Design the hand-pulled pin that locks a swivelling trailer jack in its upright and stowed positions. Measured from the face between the turning bracket and the fixed plate, the pin passes a 13.2 mm hole in the 5 mm plate behind. In front it is guided by 13.1 mm holes in the bracket's 5 mm web and in an ear from 50 to 55 mm. A spring seat is fixed to it by a 4 mm cross pin at 20.5 mm, and stops it after a 10 mm pull. The lock takes 4.6 kN in shear at the face, and the spring resists with up to 55 N. Users may wear gloves, and the jack stays outdoors. Each of the 60,000 jacks a year has one.

One length of 12.7 mm S355 rod can be both bolt and handle, so there is no ring or knob to attach. At the face, 4.6 kN over 127 mm² is 36 MPa in shear.

The tip reaches 7.5 mm behind the face, right through the plate. A pull of 10 mm therefore frees it with 2.5 mm to spare. Its 0.8 mm chamfer helps it to find the next hole. The straight part runs to 56 mm, so the first bend starts 1 mm outside the ear and can't wedge in the guide hole.

From there the rod bends 76 degrees one way and 154 degrees back. This makes an open hook about 28 mm wide inside, enough for a gloved finger. The rod is cut, chamfered, bent and then drilled 4 mm for the seat's pin, 28 mm from the tip and well clear of the bends. Zinc plating protects it.

The model, in CadQuery:

```python
"""Pull pin. The origin is the middle of its tip, 7.5 mm behind the face; +z runs forward, through bracket and ear."""

import math

import cadquery as cq

CROSS_PIN = (4, 20)
ROD_D = 12.7
ROD_CHAMFER = 0.8
EAR_FRONT = 55
PIN_TIP = 7.5
HOOK_START = EAR_FRONT + 1
SEAT_PIN_AT = 20.5
PULL_PIN_PATH = (PIN_TIP + HOOK_START, [(14, 76, 17), (20.5, -154, 35)])
PULL_PIN_HOLE_AT = PIN_TIP + SEAT_PIN_AT


def bent_rod(first, bends):
    """Rod that starts along +z and bends toward +y: a straight, then (radius, angle, straight) for each bend."""
    path = cq.Workplane("YZ").moveTo(0, 0).lineTo(0, first)
    heading = 90
    for radius, angle, straight in bends:
        chord = 2 * radius * math.sin(math.radians(abs(angle) / 2))
        direction = math.radians(heading - angle / 2)
        heading -= angle
        path = path.tangentArcPoint(
            (chord * math.cos(direction), chord * math.sin(direction))
        ).polarLine(straight, heading)
    return (
        cq.Workplane("XY")
        .circle(ROD_D / 2)
        .sweep(path.wire())
        .faces("%PLANE")
        .edges()
        .chamfer(ROD_CHAMFER)
    )


cross_hole = (
    cq.Workplane("YZ", origin=(0, 0, PULL_PIN_HOLE_AT))
    .circle(CROSS_PIN[0] / 2)
    .extrude(ROD_D, both=True)
)

result = bent_rod(*PULL_PIN_PATH).cut(cross_hole)
```
